1,200 small wheels a year, four for each ceiling lift. They lie flat on top of the trolley and keep it centred inside an aluminium rail, quietly, at walking pace over a patient's head.

Each wheel turns on a 608 bearing (8 × 22 × 7 mm). It runs between two ribs of the rail that are 34.6 mm apart and 5 mm high, with the bearing's mid-plane at the ribs' mid-height. A 28 × 3 mm O-ring is the tyre. Below, the bearing's inner ring stands on a sleeve 12 mm across and 5 mm high, on the trolley's block. Above, it is held by a screw head 13 mm across. The next wheel's axis is 36 mm away along the rail.

When the patient leans sideways each wheel takes up to about 200 N radially. There is next to no axial load. The bearing should go in by hand and stay in.

The wheel is really a cap that holds a tyre on a bearing. Acetal suits it: it runs quietly, needs no grease, and when warm gives enough for a bearing to snap in by hand. I turn it from bar, with tread and seat in one holding so that they run true.

The seat is 21.92 mm for the 22 mm bearing, a light squeeze, and 7 mm deep. At the open end a bead of 21.8 mm keeps the bearing in. A bead of 21.4 mm would have to spread by 0.6 mm, and in a wall over 4 mm thick that takes more than 1 kN, which is work for a press. The cap is warmed to 100 °C for fitting. That widens the bead by 0.19 mm, so the bearing goes in with a push of the hand. Cold again, the bead stands 0.06 mm proud of the seat all round, enough where there is next to no axial load. At the other end a lip 1.5 mm thick stops the outer ring. Its 19 mm bore stays clear of the sleeve, and 3.5 mm remains above the trolley's block.

The body is 31 mm across and 9.5 wide. A groove 3.15 mm wide and 1.5 deep, at the bearing's mid-plane, seats half of the O-ring. The tyre then measures 34 mm, which leaves 0.3 mm to each rib and 2 mm to the next wheel. Under the groove there is still 3 mm of wall over the bearing. If a hard lean flattens the tyre, the body itself rolls on the rib.

CAD program (build123d, mm):

```python
"""Guide wheel."""

from build123d import *

LEAD_IN = 0.5  # chamfer on bores and shaft ends
PRESS = 0.02  # interference of a press fit
B608 = (8, 22, 7, 12.5)
WHEEL_W = 9.5
WHEEL_LIP = 1.5
WHEEL_SEAT, WHEEL_BEAD = B608[1] - 4 * PRESS, B608[1] - 0.2  # the cap is warmed to 100 degrees C to fit the bearing
SIDE_WHEEL_D = 31
O_RING = (28, 3)
O_RING_GROOVE = 3.15
UP = (Align.CENTER, Align.CENTER, Align.MIN)


def round_bar(d, z0, z1, at=(0, 0), plane=Plane.XY):
    return Solid.make_cylinder(d / 2, z1 - z0, Plane(plane.from_local_coords((*at, z0)), plane.x_dir, plane.z_dir))


def rims(part, *places):
    """The circular edges about z with these (diameter, height)."""
    circles = part.edges().filter_by(GeomType.CIRCLE)
    return [e for e in circles for d, z in places if abs(e.radius - d / 2) < 1e-3 and (e.arc_center - Vector(0, 0, z)).length < 1e-3]


def wheel(d):
    """A cap for a 608 bearing, which snaps past a bead and stands on z = 0 against the cap's lip."""
    with BuildPart() as cap:
        add(round_bar(d, -WHEEL_LIP, WHEEL_W - WHEEL_LIP))
        Hole(B608[1] / 2 - 1.5)
        Cylinder(WHEEL_BEAD / 2, WHEEL_W, align=UP, mode=Mode.SUBTRACT)
        Cylinder(WHEEL_SEAT / 2, B608[2], align=UP, mode=Mode.SUBTRACT)
        chamfer(rims(cap, (d, -WHEEL_LIP), (d, WHEEL_W - WHEEL_LIP), (WHEEL_BEAD, WHEEL_W - WHEEL_LIP)), LEAD_IN)
    return cap.part


with BuildPart() as cap:
    add(wheel(SIDE_WHEEL_D))
    with BuildSketch(Plane.XZ):
        with Locations((SIDE_WHEEL_D / 2, B608[2] / 2)):
            Rectangle(SIDE_WHEEL_D - O_RING[0], O_RING_GROOVE)
    revolve(axis=Axis.Z, mode=Mode.SUBTRACT)

result = cap.part
```
